This case keeps a pool cleaner's motors and electronics dry at 5 m depth. x is from the middle, y from the front wheel axis, z from the pool floor, in mm.

- Two 36 mm gear motors on a cross axis at y 38.6, z 78.4, faces at x ±121. Each is closed by a cap seated at x ±130: 42 mm spigot, 41 × 2 O-ring, three 3.5 mm screws at radius 27.5.
- Lid at z 128: 4 mm O-ring round its spigot, eight 3.5 mm screws, and a skirt that supports the case's rim from outside.
- Pump motor losing 20 W into a 176 × 110 plate bonded to the floor round x 12, y 81, with holes for two of the board's posts.
- Circuit board: holes 66 × 62 apart round x 74.5, y 97.5, underside at z 57.
- Drying bag, 30 × 44, at x −96, y 98.
- Four 4.2 mm screws from below, seat at z 19.5, x ±70, y 52 and 116.
- Two foam floats under the floor, 32 × 88 round x ±70, y 84, up to z 41.6; the legs pass through them.
- Room: x ±138; y from 18 at z 42, or 5 at the top, to 158, or to 149 below z 62.
- 30,000 a year.

Half a bar on a floor that spans 116 mm decides the wall. At 3.5 mm, a clamped plate sees 0.5 × 0.05 × 116² / 3.5² = 27 MPa. PBT with 30% glass carries that, and takes up little water, so the seal seats keep their size.

The same floor passes the heat. Under the bonded plate, 20 W would cost 20 × 0.0035 / (0.3 × 0.0194) = 12 K if water wetted all of it. The floats cover 54 × 88 mm of that area, which leaves 0.0146 m² and makes it 16 K; a thicker floor would cost more.

The case is injection moulded, open at the top, its walls leaning out by 1° or more for release. At the rim the bore steps out by 2.9 mm to seat the O-ring, with a 30° lead-in. The rim outside it is 3 mm thick and relies on the lid's skirt. Eight lugs take the lid's screws.

Slides form the two round ports, each with three screw bosses. Four posts carry the board, a low fence holds the drying bag, and four legs reach down to the screws.

The model, in CadQuery:

```python
"""Motor case."""

import math
import cadquery as cq

WALL = 3
SKIN = 3.5  # thickness of the cleaner's floor, which the legs stand on
DRAFT = 1
SLIGHT = 0.7  # draft of bores, ribs and long cores
BOSS = 9
PILOT = 3.3
SMALL_BOSS = 7.6
SMALL_PILOT = 2.7
BAND = 3
CLEAT = 2.5
FRONT_R = 64
FRONT_AXIS = (0, FRONT_R + BAND / 2 + CLEAT)
MODULE = 2.5
RING_TEETH, PINION_TEETH = 44, 12
MESH = MODULE * (RING_TEETH - PINION_TEETH) / 2
PINION_ANGLE = 15
PINION_AXIS = (MESH * math.cos(math.radians(PINION_ANGLE)), FRONT_AXIS[1] + MESH * math.sin(math.radians(PINION_ANGLE)))
FLOOR_Z = 16
CASE_Z, CASE_TOP, CASE_WALL = 42, 128, 3.5
CASE_X, CASE_FRONT, CASE_REAR = 119.2, (18.8, 13.5), 142
CASE_LEGS = [(70, 52), (70, 116)]
CASE_EARS = [(126.5, 50, 90), (126.5, 112, 90), (45, 149.5, 180), (42, 9.6, 0)]
LID_RING_GAP = 3.1
LID_GROOVE = 5.2
RIM = LID_RING_GAP + 2.8  # from the case's bore to the outside of its rim
CASE_FLOOR = CASE_Z + CASE_WALL
MOTOR_X = 121
PORT_D = 42
PORT_FROM = 103
PORT_END = 130
CAP_SCREW_R = 27.5
GEARBOX_D = 36
DESICCANT_AT, DESICCANT = (-96, 98), (30, 44)
BOARD_AT = (74.5, 97.5)
BOARD_Z = 57
BOARD_HOLES = (66, 62)
SIDES = (1, -1)


def tan(degrees):
    return math.tan(math.radians(degrees))


def polar(r, degrees):
    return (r * math.cos(math.radians(degrees)), r * math.sin(math.radians(degrees)))


def whole(half):
    """A symmetric outline from the corners of its right half."""
    return [*half, *((-x, *rest) for x, *rest in reversed(half))]


def oblong(w, h, r=0, at=(0, 0)):
    return [(at[0] + a * w / 2, at[1] + b * h / 2, r) for a, b in ((1, -1), (1, 1), (-1, 1), (-1, -1))]


def outline(corners, z, inset=0):
    """A closed outline at height z through corners (u, v, radius), moved inward by inset."""
    points = [cq.Vector(c[0], c[1]) for c in corners]
    sense = math.copysign(1, sum(a.cross(b).z for a, b in zip(points, points[1:] + points[:1])))
    bends = []
    for k, corner in enumerate(corners):
        come, go = (points[k] - points[k - 1]).normalized(), (points[(k + 1) % len(points)] - points[k]).normalized()
        turn = math.atan2(come.cross(go).z, come.dot(go))
        inward = cq.Vector(-(come + go).y, (come + go).x).normalized() * sense
        tip, convex = points[k] + inward * (inset / math.cos(turn / 2)), math.copysign(1, turn * sense)
        r = max(corner[2] - inset * convex, 0.3) if len(corner) > 2 and corner[2] else 0
        reach = r * math.tan(abs(turn) / 2)
        bends.append((tip - come * reach, tip + inward * (convex * r * (1 / math.cos(turn / 2) - 1)), tip + go * reach, r))
    path = cq.Workplane("XY", origin=(0, 0, z)).moveTo(bends[0][0].x, bends[0][0].y)
    for (a, b, c, r), following in zip(bends, bends[1:] + bends[:1]):
        if r:
            path = path.threePointArc((b.x, b.y), (c.x, c.y))
        path = path.lineTo(following[0].x, following[0].y)
    return path.close().val()


def pad(corners, start, end, draft=DRAFT, inset=0):
    """An outline extruded from start to end, narrowing by the draft."""
    return cq.Solid.makeLoft([outline(corners, start, inset), outline(corners, end, inset + abs(end - start) * tan(draft))], True)


def turned(profile, at=(0, 0), on=cq.Plane.XY()):
    """A profile of (radius, height) revolved about the normal of the plane."""
    solid = cq.Workplane("XZ").polyline(profile).close().revolve(360, (0, 0, 0), (0, 1, 0))
    return solid.val().moved(cq.Location(on) * cq.Location((*at, 0)))


def post(d, at, start, end, on=cq.Plane.XY(), draft=SLIGHT, lead=0):
    """A round boss, pin or core of diameter d at its start; lead chamfers its end, or, if negative, flares its start."""
    r, way = d / 2 - abs(end - start) * tan(draft), math.copysign(1, end - start)
    foot = [(d / 2 - lead, start), (d / 2, start - lead * way)] if lead < 0 else [(d / 2, start)]
    tip = [(r, end - lead * way), (r - lead, end)] if lead > 0 else [(r, end)]
    return turned([(0, start), *foot, *tip, (0, end)], at, on)


def paired(*solids):
    return [*solids, *(s.mirror("YZ") for s in solids)]


def join(body, *solids):
    return body.newObject([body.val(), *solids]).combine()


def cut(body, *solids):
    return body.newObject([body.val().cut(*solids).clean()])


def pilot(at, start, end, on=cq.Plane.XY(), d=PILOT):
    return post(d + 0.1, at, start, end, on, draft=0.6, lead=-0.4)


def ear(at, start, end, wall_y, d=BOSS):
    """A screw lug in front of a wall."""
    x, y = at
    return pad([(x - d / 2, y - d / 2, d / 2 - 0.3), (x + d / 2, y - d / 2, d / 2 - 0.3), (x + d / 2 + 0.8, wall_y), (x - d / 2 - 0.8, wall_y)], start, end, draft=SLIGHT)


def case_plan(z, inset=0):
    front = CASE_FRONT[0] + (z - CASE_Z) * (CASE_FRONT[1] - CASE_FRONT[0]) / (CASE_TOP - CASE_Z)
    lean = (z - CASE_Z) * tan(DRAFT)
    return outline(whole([(CASE_X + lean, front, 15), (CASE_X + lean, CASE_REAR + lean, 15)]), z, inset)


def case_hull(inset, start, end):
    return cq.Workplane(obj=cq.Solid.makeLoft([case_plan(start, inset), case_plan(end, inset)], True))


def rim_plan():
    """The outline of the case's bore, just under the seat of the lid's O-ring."""
    z = CASE_TOP - LID_GROOVE
    front = CASE_FRONT[0] + (z - CASE_Z) * (CASE_FRONT[1] - CASE_FRONT[0]) / (CASE_TOP - CASE_Z) + CASE_WALL
    lean = (z - CASE_Z) * tan(DRAFT) - CASE_WALL
    return whole([(CASE_X + lean, front, 15 - CASE_WALL), (CASE_X + lean, CASE_REAR + lean, 15 - CASE_WALL)])


def case_ears(start, end, d):
    return paired(*(ear((0, 0), start, end, 5, d).moved(cq.Location((x, y, 0), (0, 0, 1), turn)) for x, y, turn in CASE_EARS))


def lid_screws():
    return [(x, y) for x, y, _ in CASE_EARS]


def board_posts():
    return [(BOARD_AT[0] + u, BOARD_AT[1] + v) for u, v in board_holes()]


def cap_screws():
    return [polar(CAP_SCREW_R, 120 * k) for k in range(3)]


def board_holes():
    return [(a * BOARD_HOLES[0] / 2, b * BOARD_HOLES[1] / 2) for a in SIDES for b in SIDES]


step, port = CASE_TOP - LID_GROOVE, cq.Plane((0, *PINION_AXIS), (0, 1, 0), (1, 0, 0))

case = case_hull(0, CASE_Z, step).faces("<Z").edges().fillet(4)
case = join(
    case,
    pad(rim_plan(), CASE_TOP, step - WALL, inset=-RIM),
    *case_ears(CASE_TOP, step - WALL, SMALL_BOSS),
    *paired(
        post(PORT_D + 8.2, (0, 0), PORT_FROM, PORT_END, port),
        *(post(SMALL_BOSS + 0.6, at, CASE_X - 9, PORT_END, port) for at in cap_screws()),
        *(post(BOSS + 0.4, leg, CASE_Z + 1, FLOOR_Z + SKIN, lead=0.5) for leg in CASE_LEGS),
    ),
)

room = case_hull(CASE_WALL, CASE_FLOOR, step).faces("<Z").edges().fillet(1.5)
case = cut(
    case,
    room.val(),
    # seat of the O-ring, and its lead-in
    pad(rim_plan(), CASE_TOP + 1, step, inset=-LID_RING_GAP + 0.2, draft=SLIGHT),
    pad(rim_plan(), CASE_TOP + 0.2, CASE_TOP - 1.5, inset=-LID_RING_GAP - 0.5, draft=30),
)

pocket = oblong(*DESICCANT, 2, DESICCANT_AT)
case = join(
    case,
    *(post(6.4, at, CASE_FLOOR - 1, BOARD_Z) for at in board_posts()),
    pad(pocket, CASE_FLOOR - 1, CASE_FLOOR + 6, inset=-1.8).cut(pad(pocket, CASE_FLOOR + 7, CASE_FLOOR - 2, inset=0.1)),
)

bore = turned(
    [
        (0, PORT_FROM + 1),
        (GEARBOX_D / 2 + 1.1, PORT_FROM + 1),
        (GEARBOX_D / 2 + 1.4, MOTOR_X),
        (PORT_D / 2 + 0.1, MOTOR_X),
        (PORT_D / 2 + 0.17, PORT_END - 5),
        (PORT_D / 2 + 1.55, PORT_END - 5),
        (PORT_D / 2 + 1.6, PORT_END - 0.6),
        (PORT_D / 2 + 2, PORT_END),
        (0, PORT_END),
    ],
    (0, 0),
    port,
)
case = cut(
    case,
    *(pilot(at, BOARD_Z, BOARD_Z - 9, d=2.2) for at in board_posts()),
    *paired(
        bore,
        *(pilot(at, PORT_END, PORT_END - 11, port, SMALL_PILOT) for at in cap_screws()),
        *(pilot(leg, FLOOR_Z + SKIN, CASE_Z - 0.5) for leg in CASE_LEGS),
        *(pilot(at, CASE_TOP, CASE_TOP - 9, d=SMALL_PILOT) for at in lid_screws()),
    ),
)

result = case
```
